This link of a collaborative robot arm joins the elbow's roll joint to the wrist and hides a 3.5 mm wire harness; 600 a year, for IP54. Distances run along the roll axis from a zero point: a hub, 69.97 mm across with twelve radial M3 threads at 60.7 mm, fills 55.5 to 72.5 mm, and a rubber band on an 80 mm seat covers the seam up to 64 mm; the wrist housing, 66 mm across and centred 93 mm beside the axis, starts at 297.5 mm with a 54 H7 socket to 308.5 mm and eight radial holes for M3 countersunk screws at 302.5 mm. The tool end swings about a cross axis at 344 mm and needs 160 mm of radius free within 33 mm of the roll axis, the link must stay within 130 mm of that axis, and the tool face at 444 mm takes 155 N.

The load is light for a hollow section. At the neck, some 205 mm from the tool face, 155 N gives 32 N m, and about 52 mm of diameter with a 4 mm wall is stressed to roughly 5 MPa. Casting therefore sets the wall.

I cast it in A356 in a gravity die round a sand core, which is held at both open ends. It is then machined and painted. A crank made in two halves would need a long seam to seal.

The body leaves the roll axis in a broad curve and narrows to a round neck 93 mm aside. Its crowned face toward the wrist slopes at 41 degrees, which keeps the tool's swing free. The elbow end is a 70 mm bore, 17 mm deep, with a 4 mm shoulder and countersunk holes under the band. The wrist end is a spigot to 54 g7, 11.5 mm long, with a 0.5 mm lead-in. Its 7 mm wall holds the M3 threads.

The model, in CadQuery:

```python
"""Forearm."""

import cadquery as cq
from math import copysign, cos, hypot, radians, sin

FOREARM = 344
CLEAR = {2: 2.4, 2.5: 2.9, 3: 3.4, 6: 6.6}
GAP = 0.5
BAND_T = 2
WEB = 6
RADIAL_M = 3
RADIAL_HEAD = 5.5
RADIAL_SUNK = 0.15
HUB_PLAY, HUB_SKIRT, HUB_RIM = 0.03, 3, 4  # the play is H7/g6 at the elbow's hub and H7/g7 at the wrist's spigot; the skirt lengthens each seat
CRANK_ROWS = ((50, -42, 42, 42, 2), (66, -41.5, 42.5, 41.5, 2), (82, -40.5, 47, 38, 2.2), (98, -39, 57, 33.5, 2.6), (114, -37.5, 71, 30.5, 3.1), (130, -36.5, 86, 29, 3.4), (146, -36.5, 101, 28.5, 3.4),
              (162, -36.5, 113.5, 28.5, 3.4), (178, -36.5, 120.5, 28.5, 3.4), (194, -36.5, 122.5, 28.5, 3.4), (210, -36.5, 123, 28.5, 3.4), (226, -36.5, 123, 28.5, 3.4), (242, -36.5, 123, 28.5, 3.4), (258, -36.5, 123, 28.5, 3.4))
CRANK_AT, CRANK_SLOPE, CRANK_CROWN, CRANK_EDGE, CRANK_WALL = 141, 41, 80, 6, 4  # the crowned face that looks toward the wrist
CRANK_ROOM_END = 230  # the crank's hollow stops short of its rounded corner, and the neck's goes on
NECK_ROWS = ((200, 83, 37, 24, 41), (220, 91, 29, 25, 37), (239, 93.5, 26.5, 25.5, 23), (258, 93.5, 27, 27, 7), (278, 93, 30, 30, 0), (299, 93, 33, 33, 0))
NECK_BORE, NECK_LEAD_IN = 40, 0.5

# middle joint, at the forearm's near end: housing, coupling hub with radial screws under the band, and the hub's back
MIDDLE_R, MIDDLE_FRONT, MIDDLE_BAND = 42, 55, 9
MIDDLE_HUB, MIDDLE_RADIAL_AT, MIDDLE_RADIALS = 70, 5.7, 12
MIDDLE_FLANGE_T, MIDDLE_BOLT_M, MIDDLE_OUT_Z = 7, 3, 19
MIDDLE_BACK = MIDDLE_FRONT - GAP - MIDDLE_BOLT_M - MIDDLE_FLANGE_T + MIDDLE_OUT_Z + WEB + HUB_SKIRT

# small joint, at the wrist end
SMALL_FRONT, SMALL_BRANCH, SMALL_BAND = 46, 35, 12
SMALL_HUB, SMALL_RADIAL_AT, SMALL_RADIALS = 54, 5.5, 8
SMALL_FLANGE_T, SMALL_BOLT_M, SMALL_OUT_Z = 6, 2.5, 11.5
SMALL_BACK = SMALL_FRONT - GAP - SMALL_BOLT_M - SMALL_FLANGE_T + SMALL_OUT_Z + WEB + HUB_SKIRT
SMALL_SPAN = SMALL_FRONT + SMALL_BAND + SMALL_BRANCH  # from one joint's crossing to the next

NECK_COLLAR, NECK_NOSE, NECK_SPIGOT = FOREARM - SMALL_BRANCH - SMALL_BAND, FOREARM - SMALL_SPAN + SMALL_BACK, SMALL_HUB - HUB_PLAY


def cylinder(diameter, low, high, x=0):
    return cq.Workplane("XY", origin=(x, 0, low)).circle(diameter / 2).extrude(high - low)


def slab(low, high):
    """All of the forearm's width between two heights."""
    return cq.Workplane("XY", origin=(0, 0, low)).rect(600, 600).extrude(high - low)


def radial_screws(screw, count):
    """Copies of a screw's hole, spread evenly about z."""
    screws = cq.Workplane("XY")
    for k in range(count):
        screws = screws.add(screw.rotate((0, 0, 0), (0, 0, 1), (k + 0.5) * 360 / count))
    return screws


def hub_socket():
    """The end of a link that slips over a hub and takes countersunk screws under its band."""
    band_step = (
        cq.Workplane("XY", origin=(0, 0, MIDDLE_FRONT))
        .circle(MIDDLE_R + 2)
        .circle(MIDDLE_R - BAND_T)
        .extrude(MIDDLE_BAND)
    )
    sink = (RADIAL_HEAD - CLEAR[RADIAL_M]) / 2 + RADIAL_SUNK + 1
    r = CLEAR[RADIAL_M] / 2
    top = MIDDLE_R - BAND_T + 1
    bottom = top - (MIDDLE_R - MIDDLE_HUB / 2 + 1)
    screw = (
        cq.Workplane("XZ", origin=(0, 0, MIDDLE_FRONT + MIDDLE_RADIAL_AT))
        .polyline([(bottom, 0), (top, 0), (top, r + sink), (top - sink, r), (bottom, r)])
        .close()
        .revolve(360, (0, 0, 0), (1, 0, 0))
    )
    return (
        cylinder(MIDDLE_HUB, MIDDLE_FRONT, MIDDLE_BACK)
        .union(band_step)
        .union(radial_screws(screw, MIDDLE_RADIALS))
    )


def crank_body(inset=0):
    """The forearm between its two round ends; z runs along the roll axis toward the wrist."""
    sections = []
    for k, (z, inner, outer, half, n) in enumerate(CRANK_ROWS):
        before, after = CRANK_ROWS[max(k - 1, 0)], CRANK_ROWS[min(k + 1, len(CRANK_ROWS) - 1)]
        inner, outer = inner + inset, outer - inset * hypot(1, (after[2] - before[2]) / (after[0] - before[0]))
        full = lambda v: copysign(abs(v) ** (2 / n), v)
        turns = [radians(a) for a in range(0, 360, 15)]
        points = [
            cq.Vector(
                (inner + outer) / 2 - (outer - inner) / 2 * full(round(cos(t), 9)),
                (half - inset) * full(round(sin(t), 9)),
                z,
            )
            for t in turns
        ]
        spline = cq.Edge.makeSpline(points, periodic=True, parameters=[float(i) for i in range(25)])
        sections.append(cq.Wire.assembleEdges([spline]))
    crown = (
        cq.Workplane("YZ", origin=(-250, 0, -CRANK_CROWN))
        .circle(CRANK_CROWN - inset)
        .extrude(500)
        .rotate((0, 0, 0), (0, 1, 0), -CRANK_SLOPE)
        .translate((0, 0, CRANK_AT))
    )
    body = cq.Workplane(obj=cq.Solid.makeLoft(sections)).intersect(crown)
    if not inset:
        body = body.faces("%CYLINDER").edges().fillet(CRANK_EDGE)
    return body


def neck_body(inset=0):
    sections = []
    for z, x, length, width, slope in NECK_ROWS:
        a = radians(slope)
        sections.append(
            cq.Wire.makeEllipse(
                (length - inset) / cos(a),
                width - inset,
                cq.Vector(x, 0, z - 1.5 * inset * (slope > 0)),
                cq.Vector(-sin(a), 0, cos(a)),
                cq.Vector(cos(a), 0, sin(a)),
            )
        )
    return cq.Workplane(obj=cq.Solid.makeLoft(sections))


def forearm_room():
    """The cored hollow."""
    return (
        crank_body(CRANK_WALL)
        .intersect(slab(0, CRANK_ROOM_END))
        .union(neck_body(CRANK_WALL))
        .intersect(slab(CRANK_WALL + MIDDLE_BACK, NECK_COLLAR - 5))
        .union(cylinder(MIDDLE_HUB - 2 * HUB_RIM, MIDDLE_FRONT, CRANK_WALL + MIDDLE_BACK + 1))
        .union(cylinder(NECK_BORE, NECK_COLLAR - 6, NECK_NOSE, SMALL_SPAN))
    )


spigot = cylinder(NECK_SPIGOT, NECK_COLLAR, NECK_NOSE, SMALL_SPAN).faces(">Z").edges().chamfer(NECK_LEAD_IN)

neck_screw = (
    cq.Workplane("YZ", origin=(SMALL_HUB / 2, 0, FOREARM - SMALL_SPAN + SMALL_FRONT + SMALL_RADIAL_AT))
    .circle(RADIAL_M / 2)
    .extrude(-9)
)

result = (
    crank_body()
    .union(neck_body())
    .intersect(slab(MIDDLE_FRONT + GAP, NECK_COLLAR))
    .union(spigot)
    .cut(forearm_room())
    .cut(hub_socket())
    .cut(radial_screws(neck_screw, SMALL_RADIALS).translate((SMALL_SPAN, 0, 0)))
)
```
